- Moving top of an air slide: carries 1 kg of tooling.
- Datum: rear end x 0, centreline y 0, top z 0. The front plate bolts on at x 65, by two M2.5 screws at y ±16.8, z -3.6.
- Two hardened bars, 7.5 x 5 x 51 mm, centred at x 28: inner faces at y ±7.2, tops at z -5. M2.5 x 8 screws hold them from below at x 10.5, 28, 45.5, y ±11.5; they rise to z -0.6.
- One bar must be pushed inward to remove guide play.
- Fixed rail between them, 12.8 mm wide, top at z -5; fixed body from z -10.5 down, or from z -11 outboard of y -18; on the +y side it ends at y 17.
- Tooling: M3 at x 19, 59, y ±11.5; 3 mm dowels at x 19, 59, y 0.
- M3 cap heads, 5.5 mm, must pass at x 12, 32, 52, y 0.
- A striker, 14.5 mm long, bolts to the -y side at x 14, by two M3 screws at x 10.5 and 17.5, z -7.
- Stop blows: 232 N on the striker, or on the rear face at y -18.5, z -5.5.
- 3,000 a year.

The bars need a long, straight channel, so the table is a 6063-T6 extrusion, sawn to 65 mm, machined and anodised.

The slab is 5 mm thick and takes the bar and tooling threads right through. Over the rail it is relieved by 0.5 mm. The near bar lies against its wall. The channel is 0.6 mm wider on the far side, where three M2.5 set screws in a 4.7 mm wall push the other bar in.

Access holes of 7 mm let the mounting screws through. One dowel place is a 4 mm slot, so small errors in the 40 mm pitch don't jam the pins. A notch 0.8 mm deep locates the striker, so its screws are not left to carry each blow in shear. Thin lips along both lower edges cover the gap to the body.

The part in CadQuery (millimetres):

```python
"""Table."""

import math
import cadquery as cq

# mouth: across the lead-in
M2_5 = dict(d=2.5, pitch=0.45, drill=2.05, mouth=3)
M3 = dict(d=3, mouth=3.4)
CHIP_ROOM = 1.6  # pitches of drilled hole under a blind thread
DRILL_POINT = 118
EDGE = 0.2  # broken edges
LEAD_IN = 0.3
WIDTH, HEIGHT = 40, 24
SIDES = (-1, 1)
MOUNT_XS = (13, 33, 53)
DOWEL_D, DOWEL_SLOT, DOWEL_DEPTH = 3, 4, 3  # for ISO 8734 pins of 3
NOTCH, NOTCH_PLAY = 0.8, 0.1  # the striker is let into the table, which backs up its screws at each blow
GUIDE_Y, GUIDE_Z = 6.8, 16.5  # the rollers' lines
RAIL_W = 12.8
GUIDE_GAP = GUIDE_Y - RAIL_W / 2  # from the rollers' line to rail and bar
BAR_W = 7.5
BAR_H = 5
BAR_X = 28
BAR_SCREW_PITCH = 17.5
BAR_BACK = GUIDE_Y + GUIDE_GAP + BAR_W
PRELOAD_GAP = 0.6
TABLE_HOME, TABLE_L, TABLE_H, TABLE_CHAMFER = 1, 65, 10.5, 2
SLAB = HEIGHT - GUIDE_Z - BAR_H / 2
BAND_W, BAND_DEPTH = 15, 0.3
LIP_W, LIP_H = 1.5, 0.5
RAIL_ROOM = 0.5  # round the rail
TABLE_R = 0.3
HOLE_Y = 11.5
TOOL_XS, TOOL_MOUTH = (19, 59), 4  # M3 tooling holes, dowel slot and dowel hole
ACCESS_D = 7
PLATE_SCREW_Y = 16.8
PLATE_SCREW_Z = 20.4
PLATE_THREAD = 5.5
STRIKER_X = 14
STRIKER_Z = 17
STRIKER_L = 14.5
STRIKER_PITCH = 7
NOTCH_Y = -WIDTH / 2 + NOTCH
BAR_SCREW_XS = [k * BAR_SCREW_PITCH for k in (-1, 0, 1)]
# hole places, each in the coordinates of its own workplane
TABLE_BAR_HOLES = [(BAR_X + x, s * HOLE_Y) for s in SIDES for x in BAR_SCREW_XS]
TABLE_TOOL_HOLES = [(x, s * HOLE_Y) for s in SIDES for x in TOOL_XS]
TABLE_ACCESS_HOLES = [(x - TABLE_HOME, 0) for x in MOUNT_XS]
TABLE_PRELOAD_HOLES = [(GUIDE_Z - HEIGHT, BAR_X + x) for x in BAR_SCREW_XS]
TABLE_STRIKER_HOLES = [(STRIKER_X + s * STRIKER_PITCH / 2, STRIKER_Z - HEIGHT) for s in SIDES]
TABLE_FRONT_HOLES = [(s * PLATE_SCREW_Y, PLATE_SCREW_Z - HEIGHT) for s in SIDES]
TOP = cq.Workplane("XY")
BAND = cq.Workplane("XY", origin=(0, 0, -BAND_DEPTH))
FRONT = cq.Workplane("YZ", origin=(TABLE_L, 0, 0))
NEAR = cq.Workplane("XZ", origin=(0, NOTCH_Y, 0))
FAR = cq.Workplane("ZX", origin=(0, WIDTH / 2, 0))


def point_height(d):
    return d / 2 / math.tan(math.radians(DRILL_POINT / 2))


def drill(d, depth):
    """A blind hole that ends in the drill's point."""
    return (
        cq.Workplane("XZ")
        .polyline([(0, 0), (d / 2, 0), (d / 2, -depth), (0, -depth - point_height(d))])
        .close()
        .revolve(360, (0, 0, 0), (0, 1, 0))
        .val()
    )


def table_section():
    half, wall = WIDTH / 2, LIP_H - TABLE_H
    band, room = BAND_W / 2, RAIL_W / 2 + RAIL_ROOM
    return cq.Workplane("YZ").polyline([
        (-half, -TABLE_H), (-half + LIP_W, -TABLE_H), (-half + LIP_W + LIP_H, wall), (-BAR_BACK, wall), (-BAR_BACK, -SLAB),
        (-room, -SLAB), (-room, RAIL_ROOM - SLAB), (room, RAIL_ROOM - SLAB), (room, -SLAB),
        (BAR_BACK + PRELOAD_GAP, -SLAB), (BAR_BACK + PRELOAD_GAP, wall), (half - LIP_W - LIP_H, wall), (half - LIP_W, -TABLE_H), (half, -TABLE_H),
        (half, -TABLE_CHAMFER), (half - TABLE_CHAMFER, 0), (band + BAND_DEPTH, 0), (band, -BAND_DEPTH),
        (-band, -BAND_DEPTH), (-band - BAND_DEPTH, 0), (-half + TABLE_CHAMFER, 0), (-half, -TABLE_CHAMFER),
    ]).close()


def dowel_mouth(x):
    """Selects the upper edges of the dowel slot or hole at x."""
    return cq.selectors.BoxSelector((x - 2.5, -2, -BAND_DEPTH - 0.1), (x + 2.5, 2, -BAND_DEPTH + 0.1))


table = table_section().extrude(TABLE_L).edges("|X").edges("<Z").fillet(TABLE_R)

striker_notch = cq.Workplane("XY", origin=(STRIKER_X, -WIDTH / 2, -TABLE_H)).box(
    STRIKER_L + NOTCH_PLAY, NOTCH, TABLE_H, centered=(True, False, False)
)
table = table.cut(striker_notch)

# holes from above
table = (
    table.copyWorkplane(BAND)
    .pushPoints(TABLE_ACCESS_HOLES)
    .cskHole(ACCESS_D, ACCESS_D + 2 * LEAD_IN, 90, SLAB)
    .copyWorkplane(TOP)
    .pushPoints(TABLE_TOOL_HOLES)
    .cskHole(M3["d"], TOOL_MOUTH, 90, SLAB)
    .copyWorkplane(TOP)
    .pushPoints(TABLE_BAR_HOLES)
    .cskHole(M2_5["d"], M2_5["mouth"], 90, SLAB)
)

# dowel slot and dowel hole
table = (
    table.copyWorkplane(BAND)
    .moveTo(TOOL_XS[0], 0)
    .slot2D(DOWEL_SLOT, DOWEL_D)
    .moveTo(TOOL_XS[1], 0)
    .circle(DOWEL_D / 2)
    .cutBlind(-DOWEL_DEPTH)
)
table = table.edges(dowel_mouth(TOOL_XS[0]) + dowel_mouth(TOOL_XS[1])).chamfer(EDGE)

# threads in the sides and the front
table = (
    table.copyWorkplane(NEAR)
    .pushPoints(TABLE_STRIKER_HOLES)
    .cskHole(M3["d"], M3["mouth"], 90, -NOTCH_Y - BAR_BACK)
    .copyWorkplane(FAR)
    .pushPoints(TABLE_PRELOAD_HOLES)
    .cskHole(M2_5["d"], M2_5["mouth"], 90, WIDTH / 2 - BAR_BACK - PRELOAD_GAP)
    .copyWorkplane(FRONT)
    .pushPoints(TABLE_FRONT_HOLES)
    .cskHole(M2_5["d"], M2_5["mouth"], 90, PLATE_THREAD)
)
front_drill = drill(M2_5["drill"], PLATE_THREAD + CHIP_ROOM * M2_5["pitch"])
table = (
    table.copyWorkplane(FRONT)
    .pushPoints(TABLE_FRONT_HOLES)
    .cutEach(lambda loc: front_drill.moved(loc), True)
)

result = table
```
